The middle link of a robot's longest finger also houses the mechanism that bends the fingertip. Three are made a year.

Lengths are from its base joint, heights from the finger's lower side face.
- The outer joint is at 29 mm. The finger is 12 mm wide here.
- At the base, a bronze gear turns on the joint's pin and drives this link with up to 0.265 N m. Its teeth end at 6.6 mm, and above them it has a hub of 5.03 mm diameter. The neighbour's fork closes at 9.5 mm, and its round end has a radius of 6 mm. This joint bends through 90°.
- A crank pin of 3 mm turns at 11.25 mm and sticks out above the link. Its crank lies from 3.8 to 6.3 mm, with a 2.9 mm hub radius and a 4 mm throw toward the back. A flat link runs beside it, from 2.2 mm up, to the fingertip.
- The fingertip's tongue is 6.1 mm thick, from 3.8 to 9.9 mm. Its lobe reaches 6 mm from the outer joint's axis, slanting toward the back, so it lies at most 4.4 mm behind that axis, with the finger straight. Its 3 mm pin turns in this part.

Three parallel axes have to agree for the crank, gear and fingertip to run freely, so all three bores are reamed in the first set-up. The rest is milled from three sides of a 7075-T6 block.

At the base only a lug reaches into the neighbour's fork, from 6.6 to 9.3 mm. The gear's hub is pressed into its 5 mm bore. There 0.265 N m is 106 N at the rim, which the press fit holds without a key. The hub goes in from below, so the bore has a 0.2 mm lead-in at its lower edge, at 6.6 mm, as well as at the top. On a sharp edge there the hub, 0.03 mm larger than the bore, could shave it and go in askew. The body starts behind a slanted face that clears the neighbour's round end by 0.3 mm.

A slot from 2 to 6.6 mm, open to the back, takes crank and link. It stops 3.3 mm in front of the joints' line, so the palm side stays closed. A fork from 2 to 10 mm takes the tongue and opens 6.3 mm behind its pin. Its 2.1 mm corner radius leaves 4.8 mm at the tongue's upper edge, which clears the lobe by 0.4 mm.

The moving pins need better bearings than anodised aluminium. Their holes are 4.5 mm, for pressed bushes.

The model, in build123d:

```python
"""Long middle phalanx."""

import math
from collections import namedtuple
from build123d import *

def polar(radius, angle, centre=(0, 0)):
    return (centre[0] + radius * math.cos(math.radians(angle)), centre[1] + radius * math.sin(math.radians(angle)))


def heading(a, b):
    return math.degrees(math.atan2(b[1] - a[1], b[0] - a[0]))


LEAD = 0.3  # lead-in chamfer
CORNER = 2.1  # inside corners, for a 4 mm cutter
PITCH = {1.6: 0.35, 2: 0.4, 2.5: 0.45, 3: 0.5, 4: 0.7}
BUSH_D = 4.5
MODULE = 0.5
SMALL, LARGE = 20, 25  # teeth in the digits


def centres(a, b):
    return MODULE * (a + b) / 2


CHEEK = 2
OUTER_H = 12
THUMB_LOW = -2
THUMB_H = 14.4
LUG_Z, LUG_TOP, LUG_R, LUG_BORE = 6.6, 9.3, 5.5, 5
FIRST_BACK = 9
FIRST_END_R = 6
MIDDLE_BACK, MIDDLE_FRONT, MIDDLE_END_R, MIDDLE_SLANT = 8.3, 7, 5.5, 25
END_BACK = 7
GAP = 0.3  # between a link's round end and the next link
TONGUE_FORK = 6.3
CRANK_X = centres(SMALL, LARGE)
CRANK_HUB = 2.9
IDLER_RISE = 1  # only for the length of the link before this one
LONG_STEP = math.sqrt(centres(SMALL, LARGE) ** 2 - IDLER_RISE ** 2)
FIRST_L, LONG_FIRST_L = 4 * centres(SMALL, SMALL), 4 * LONG_STEP
THUMB_FIRST_L = 2 * centres(LARGE, LARGE) + centres(SMALL, LARGE)
FINGER_PITCH, LITTLE_Z = 23, 7
THUMB_Z = 72.5
Digit = namedtuple("Digit", "z back lengths heading middle tip")
DIGITS = {"index": Digit(LITTLE_Z + 3 * FINGER_PITCH, 1, (FIRST_L, 25, 26), -5, 25, 20),
          "middle": Digit(LITTLE_Z + 2 * FINGER_PITCH, 1, (LONG_FIRST_L, 29, 26), -40, 29, 23),
          "ring": Digit(LITTLE_Z + FINGER_PITCH, 1, (LONG_FIRST_L, 25, 26), -48, 23, 18),
          "little": Digit(LITTLE_Z, 1, (FIRST_L, 21, 21), -64, 11, 9),
          "thumb": Digit(THUMB_Z, -1, (THUMB_FIRST_L, 36, 27.5), -41, 29, 14)}
ROOT_SCREW = (5.8, -6.7)  # cover screws, in the thumb's link only
MIDDLE_COVER_SCREWS = {ROOT_SCREW: None, (20.5, -5.5): None, (24.5, 3.6): -90}


def outward(a, b):
    """The heading of the normal on the tangent from one circle (x, y, r) to the next."""
    return heading(a, b) - math.degrees(math.acos((a[2] - b[2]) / math.dist(a[:2], b[:2])))


def wrap(*circles):
    """The outline round circles (x, y, r), taken anticlockwise; r = 0 is a corner, r < 0 a hollow."""
    normals = [outward(a, b) for a, b in zip(circles, circles[1:] + circles[:1])]
    with BuildSketch() as sketch:
        with BuildLine():
            for k, here in enumerate(circles):
                after, r = circles[(k + 1) % len(circles)], here[2]
                if r:
                    turn = (normals[k] - normals[k - 1]) % 360 - (360 if r < 0 else 0)
                    ThreePointArc(*(polar(r, normals[k - 1] + turn * part, here) for part in (0, 0.5, 1)))
                Line(polar(r, normals[k], here), polar(after[2], normals[k], after))
        make_face()
    return sketch.sketch


def rounded(*corners):
    """A polygon (x, y, r), taken anticlockwise, with a radius at each corner."""
    circles = []
    for k, corner in enumerate(corners):
        way_in = heading(corners[k - 1], corner)
        turn = (heading(corner, corners[(k + 1) % len(corners)]) - way_in + 180) % 360 - 180
        r = math.copysign(corner[2], turn)
        circles.append((*polar(r / math.cos(math.radians(turn / 2)), way_in + turn / 2 + 90, corner), r))
    return wrap(*circles)


def box(x0, y0, x1, y1, r=0):
    return rounded((x0, y0, r), (x1, y0, r), (x1, y1, r), (x0, y1, r))


def handed(back, *points):
    """The points of a finger's outline, or their mirror image for the thumb."""
    return points if back > 0 else tuple((x, -y, r) for x, y, r in reversed(points))


def pad(sketch, start, end, plane=Plane.XY, mode=Mode.ADD):
    extrude(plane.offset(start) * sketch, end - start, dir=plane.z_dir, mode=mode)


def pocket(sketch, start, end, plane=Plane.XY):
    pad(sketch, start, end, plane, Mode.SUBTRACT)


def profile(*points):
    """Half a section (diameter, z), to be revolved about z."""
    with BuildSketch(Plane.XZ) as sketch:
        Polygon(*[(d / 2, z) for d, z in points], align=None)
    return sketch.sketch


def hole(d, at, depth, way=(0, 0, -1), lead=0.0, core=None):
    """A hole from the point at; lead chamfers its mouth, and core is the (diameter, depth) of the pilot below a thread."""
    mouth = [(d + 2 * lead, 0), (d, lead)] if lead else [(d, 0)]
    floor = [(core[0], depth), core, (0, core[1])] if core else [(0, depth)]
    plane = Plane(origin=at, z_dir=way)
    revolve(plane.location * profile((0, 0), *mouth, (d, depth), *floor), Axis(at, way), mode=Mode.SUBTRACT)


def seat(d, xy, top, low, lead=LEAD):
    """A reamed hole along z, with a lead-in at the top."""
    hole(d, (*xy, top), top - low, lead=lead)


def bore(d, low, top, lead=LEAD):
    """A reamed hole on the base joint's axis, with a lead-in at both ends."""
    revolve(profile((0, low), (d + 2 * lead, low), (d, low + lead), (d, top - lead), (d + 2 * lead, top), (0, top)), Axis.Z, mode=Mode.SUBTRACT)


def tapped(d, at, depth, way=(0, 0, -1)):
    hole(d, at, depth, way, core=(d - PITCH[d], depth + 2 * PITCH[d]))


SIDE = Plane(origin=(0, 0, 0), x_dir=(1, 0, 0), z_dir=(0, -1, 0))  # sketches in x, z; depths count toward -y


def slots(table):
    """Cuts each side view from +y down to its floor."""
    for sketch, floor in table.values():
        pocket(sketch, -FIRST_BACK, -floor, SIDE)


def slanted(y, distance, slant):
    """The corner at y of the face with which a link passes the round end of the link before it."""
    return ((distance - y * math.sin(math.radians(slant))) / math.cos(math.radians(slant)), y, 0)


def middle_root():
    return [slanted(y, FIRST_END_R + GAP, MIDDLE_SLANT) for y in (-MIDDLE_FRONT, MIDDLE_BACK)]


def middle_outline(length, back):
    front, rear = middle_root()
    return wrap(*handed(back, front, (length, 0, MIDDLE_END_R), (length + 3, END_BACK - 0.8, 1), rear))


def middle_slots(length, back):
    """The slot for the crank and link, and the fork for the end phalanx."""
    return {"link slot": (box(0, CHEEK, length + 10, LUG_Z), -CRANK_HUB - 0.4),
            "fork": (box(length - TONGUE_FORK, CHEEK, length + 11, OUTER_H - CHEEK, CORNER), -MIDDLE_FRONT if back > 0 else -MIDDLE_BACK)}


def planet_room():
    room = MODULE * (LARGE / 2 + 1) + GAP
    return wrap((CRANK_X, 0, room), (CRANK_X + room, 12, 0), (CRANK_X - room, 12, 0))


length = DIGITS["middle"].lengths[1]
back = 1

low, top = (0, OUTER_H) if back > 0 else (THUMB_LOW, THUMB_H)
with BuildPart() as part:
    pad(middle_outline(length, back), low, top)
    pad(wrap(*handed(back, (0, 0, LUG_R), *middle_root())), LUG_Z, LUG_TOP)
    slots(middle_slots(length, back))
    if back < 0:
        pocket(planet_room(), OUTER_H, top)
        for xy in MIDDLE_COVER_SCREWS:
            tapped(1.6, (*xy, top), 5.1)
        tapped(1.6, (*ROOT_SCREW, low), 5.1, (0, 0, 1))
    bore(LUG_BORE, LUG_Z, LUG_TOP, 0.2)  # the gear's hub is pressed in from below
    seat(BUSH_D, (CRANK_X, 0), OUTER_H, low)
    seat(BUSH_D, (length, 0), top, low)

result = part.part
```
